- Top cover of the box that holds the air valves on a robot's forearm.
- Datum: the box's machined rim, z = 0, centred on the box. z points up.
- The rim measures 206 × 188 mm outside, with 16 mm corners, and opens 188 × 170 mm inside.
- Four M5 threads in posts at x ±85, y ±76.
- At least 40 mm of height must be free above the rim for slack hoses and leads.
- It rides on a fast arm and may be knocked or leaned on; no other load.
- Oil mist and plastic dust. No hosing.
- Fitters remove it to reach the valves.
- Quantity: 400 a year.

A deep, rounded hood with screw posts is awkward to fold from sheet, and there are too few a year for a metal mould. So it is sand cast in A356, with 5 mm walls that fill well and stand a knock.

The lid is 54 mm high and leaves 49 mm inside. Its walls lean 5°, so the pattern draws easily. At the rim a 4 mm lip brings the outline to 206 × 188 mm, in line with the box. The rim is faced so that it lies flat.

Four posts run the full height beside the walls. Long M5 screws pass through them from the top, so a fitter needs only one key from above, and tightening loads the posts instead of bending the roof. The heads sit in recesses 10 mm wide and 4 mm deep.

CAD program (build123d, mm):

```python
"""Valve lid, drawn upside down: the outer face of its roof lies at z = 0, and its rim at z = 54 faces +z."""

import math
from build123d import *

MZ = Rot(180, 0, 0)
HERE = Location()
CLEAR = {3: 3.4, 4: 4.5, 5: 5.5, 6: 6.6, 8: 9, 10: 11, 12: 13.5, 16: 17.5, 20: 22}
STOCK, DRAFT = 3, 1.5
STANDS, HANGS = (Align.CENTER, Align.CENTER, Align.MIN), (Align.CENTER, Align.CENTER, Align.MAX)


def up(z):
    return Pos(0, 0, z)


def corners(at, dx, dy):
    return [at * Pos(i * dx / 2, j * dy / 2, 0) for i, j in ((1, 1), (-1, 1), (-1, -1), (1, -1))]


def lifted(places, z):
    return [p * up(z) for p in places]


VALVE_L = 198
VALVE_W = 180
VALVE_LID_H = 54
VALVE_WALL = 5
VALVE_LIP = 4
VALVE_LID_SCREWS = corners(HERE, VALVE_L - 28, VALVE_W - 28)


def oblong(length, width, radius=0):
    with BuildSketch() as sketch:
        if radius == width / 2:
            SlotOverall(length, width)
        elif radius:
            RectangleRounded(length, width, radius)
        else:
            Rectangle(length, width)
    return sketch.sketch


def raised(sketch, at, height, draft=0, mode=Mode.ADD):
    extrude(at * sketch, height, taper=draft, mode=mode)


def sunk(sketch, at, depth):
    extrude(at * sketch, -depth, mode=Mode.SUBTRACT)


def faced(places, d, height=STOCK + 2):
    with Locations(*places):
        Cylinder(d / 2, height, align=STANDS, mode=Mode.SUBTRACT)


def drilled(places, d, depth):
    with Locations(*places):
        Cylinder(d / 2, depth, align=HANGS, mode=Mode.SUBTRACT)


def tray(length, width, height, radius, wall, posts, post_r, draft=DRAFT, edge=5):
    """A cast box that opens toward +z, with screw posts along its walls and stock on its rim."""
    rim = up(height + 2) * MZ
    with BuildSketch() as mouth:
        RectangleRounded(length - 2 * wall, width - 2 * wall, radius - wall + 1)
        for post in posts:
            x, y = post.position.X, post.position.Y
            reach = 20 if abs(y) > width / 2 - 20 else 0
            with Locations((x + math.copysign(10, x), y + math.copysign(reach / 2, y))):
                RectangleRounded(2 * post_r + 20, 2 * post_r + reach, post_r - 1, mode=Mode.SUBTRACT)
    with BuildPart() as box:
        raised(oblong(length, width, radius), rim, height + 2, draft)
        fillet(box.edges().group_by(Axis.Z)[0], edge)
        raised(mouth.sketch, rim, height + 2 - wall, draft, Mode.SUBTRACT)
    return box.part


def lipped_tray(height, draft, edge):
    with BuildPart() as box:
        raised(oblong(VALVE_L + 2 * VALVE_LIP, VALVE_W + 2 * VALVE_LIP, 16), up(height + 2) * MZ, 7, 3)
        sunk(oblong(VALVE_L - 6, VALVE_W - 6, 12), up(height + 2), 8)
        add(tray(VALVE_L, VALVE_W, height, 14, VALVE_WALL, VALVE_LID_SCREWS, 6, draft, edge))
    return box.part


def valve_lid_blank():
    return lipped_tray(VALVE_LID_H, 5, 6)


with BuildPart() as lid:
    add(valve_lid_blank())
    faced([up(VALVE_LID_H)], 320)
    drilled(lifted(VALVE_LID_SCREWS, VALVE_LID_H), CLEAR[5], VALVE_LID_H)
    drilled([p * MZ for p in VALVE_LID_SCREWS], 10, 4)

result = lid.part
```
